- Upper skin of a quadcopter's centre box. It ties four arm blocks together and covers the electronics.
- Datum: box centre, with the arms on the diagonals. Each block has M2.5 threads 101.5 mm out and 17.5 mm to either side of the diagonal, and 68 mm out and 12 mm to either side. The face that the plate lies on ends 107 mm out, where it is 38 mm wide.
- Side panels: four a side at 26 mm pitch, backs 85 mm from centre. Each has a barb 8.4 mm wide, reaching from 6.2 to 8.4 mm inboard of its back, that must catch on the plate.
- Arm thrust pushes inward with 176 N at each corner.
- Cables and cable ties must pass through in many places.
- Propeller tips sweep to 111 mm from centre on the diagonals.
- Dry outdoor use; keep it light. We don't cut carbon sheet.
- 300 a year.

The load lies in the plane of the sheet, so thin sheet will do if it doesn't buckle. Spread over a 38 mm corner 2 mm thick, less two screw holes, 176 N is under 3 MPa. Each corner's push splits into 124 N along either side. Beside the slits a side is 22 mm wide, or 19 mm less a panel's slot, and 119 mm long between screws. With its ends held flat by the blocks, and at 7 GPa, it buckles at 4π² × 7000 × 12.7 / 119² = 248 N, twice the load. Phenolic laminate routes cleanly and weighs about half as much as aluminium.

The sides lie 85 mm from centre, flush with the panels' backs. The corners flare into ears that cover the arm blocks and stop at 107 mm, short of the propellers' sweep. Sixteen 2.7 mm holes take the M2.5 screws.

Each panel gets a 10 × 3 mm slot whose outer edge is 6 mm in, just outboard of the barb. The slot's corners have a 1.1 mm radius, so a 2 mm cutter can make them. Two windows, 37 × 18 mm, pass plugs and bundles of wire. Fourteen slits 2 mm wide and a scatter of 2.7 mm holes take ties wherever the buyer's boards end up.

The part in FreeCAD (millimetres):

```python
"""Top plate. The box's centre lies on the z axis, and the plate's underside on z = 0."""

import math

import FreeCAD as App
import Part
from FreeCAD import Vector

ARM_ANGLES = (45, 135, 225, 315)
M25_CLEAR = 2.7
PLATE, PLATE_T = 170, 2
CORNER_R = 107  # from the centre to the plate's cut corners
EAR_FROM = 53  # where an ear leaves a plate's side
SLIT_W = 2
SLITS = ((0, 36.5, 62.5), (17.5, 11, 63), (29.5, 28, 60), (42, 24, 47.5))  # y, from x, to x
WINDOW, WINDOW_R = ((7, 29), (20, 41), (15, 47)), 4
TIE_HOLES = ((0, 77), (77, 0), (25, 69), (0, 59), (11, 59), (60, 11))
MAST_HOLE = (0, 65)
GUARD_PITCH, GUARDS_A_SIDE = 26, 4
CATCH_AT, CATCH_L, CATCH_W, CATCH_R = 77.5, 10, 3, 1.1  # the slots that the side panels hook into
NOSE_W = 38
CHEEK = (-1.4, 20, 6)  # x, y and radius of the blend between flank and nose
PLATE_SCREWS = ((-5.5, 17.5), (-39, 12))
GUARD_PLACES = [(k - (GUARDS_A_SIDE - 1) / 2) * GUARD_PITCH for k in range(GUARDS_A_SIDE)]


def turned(x, y, angle):
    """A point turned about the z axis."""
    a = math.radians(angle)
    return x * math.cos(a) - y * math.sin(a), x * math.sin(a) + y * math.cos(a)


def on_clamp(x, y):
    """A point of the plate, measured from the middle of its cut corner at 45 degrees: outward, then across."""
    along, across = turned(x, y, -45)
    return along - CORNER_R, across


def both_sides(points):
    return [(x, side * y) for x, y in points for side in (1, -1)]


def quadrants(points):
    return sorted({(sx * x, sy * y) for x, y in points for sx in (1, -1) for sy in (1, -1)})


def mirrored(corners):
    """Corners on +y, followed by their mirror images on the way back."""
    return [*corners, *((x, -y, r) for x, y, r in reversed(corners))]


def prism(edges):
    """The plate's thickness of a closed outline."""
    return Part.Face(Part.Wire(edges)).extrude(Vector(0, 0, PLATE_T))


def rounded(corners):
    """A prism on a polygon through (x, y, corner radius), counterclockwise."""
    points = [Vector(x, y, 0) for x, y, _ in corners]
    bends = []  # start, middle and end of each corner's arc
    for i, (_, _, r) in enumerate(corners):
        p = points[i]
        back = (points[i - 1] - p).normalize()
        ahead = (points[(i + 1) % len(points)] - p).normalize()
        half = back.getAngle(ahead) / 2
        reach = r / math.tan(half)
        inward = (back + ahead).normalize()
        bends.append((p + back * reach, p + inward * (r / math.sin(half) - r), p + ahead * reach))
    edges = []
    for i, (start, middle, end) in enumerate(bends):
        edges.append(Part.LineSegment(bends[i - 1][2], start).toShape())
        if corners[i][2]:
            edges.append(Part.Arc(start, middle, end).toShape())
    return prism(edges)


def slit(x, y, length):
    """A round-ended slot along x, centred on (x, y)."""
    r = SLIT_W / 2
    left, right = x - length / 2, x + length / 2
    a, b = Vector(left + r, y - r, 0), Vector(right - r, y - r, 0)
    c, d = Vector(right - r, y + r, 0), Vector(left + r, y + r, 0)
    return prism([
        Part.LineSegment(a, b).toShape(),
        Part.Arc(b, Vector(right, y, 0), c).toShape(),
        Part.LineSegment(c, d).toShape(),
        Part.Arc(d, Vector(left, y, 0), a).toShape(),
    ])


def hole(x, y):
    return Part.makeCylinder(M25_CLEAR / 2, PLATE_T, Vector(x, y, 0))


FLANK = on_clamp(EAR_FROM, PLATE / 2)
EAR = [(*FLANK, 0), CHEEK, (0, NOSE_W / 2, 0)]
CLAMP_TAPS = both_sides(PLATE_SCREWS)
TOP_HOLES = [turned(CORNER_R + x, y, a) for a in ARM_ANGLES for x, y in CLAMP_TAPS]


def centre_plate_blank(screw_holes):
    """The eared outline with the side panels' slots, and the screw and tie holes."""
    outline = rounded([(*turned(CORNER_R + x, -y, a), r) for a in ARM_ANGLES for x, y, r in mirrored(EAR)])
    openings = []
    for a in (0, 90, 180, 270):
        for y in GUARD_PLACES:
            catch = [(CATCH_AT + sx * CATCH_W / 2, y + sy * CATCH_L / 2)
                     for sx, sy in ((-1, -1), (1, -1), (1, 1), (-1, 1))]
            openings.append(rounded([(*turned(cx, cy, a), CATCH_R) for cx, cy in catch]))
    openings += [hole(x, y) for x, y in screw_holes + quadrants(TIE_HOLES)]
    return outline.cut(openings)


blank = centre_plate_blank(TOP_HOLES)
window = [*WINDOW, *((-x, y) for x, y in reversed(WINDOW))]
openings = [rounded([(*turned(x, y, a), WINDOW_R) for x, y in window]) for a in (0, 180)]
for y, start, end in SLITS:
    openings += [slit(cx, cy, end - start) for cx, cy in quadrants([((start + end) / 2, y)])]
openings.append(hole(*MAST_HOLE))

result = blank.cut(openings)
Part.show(result)
```
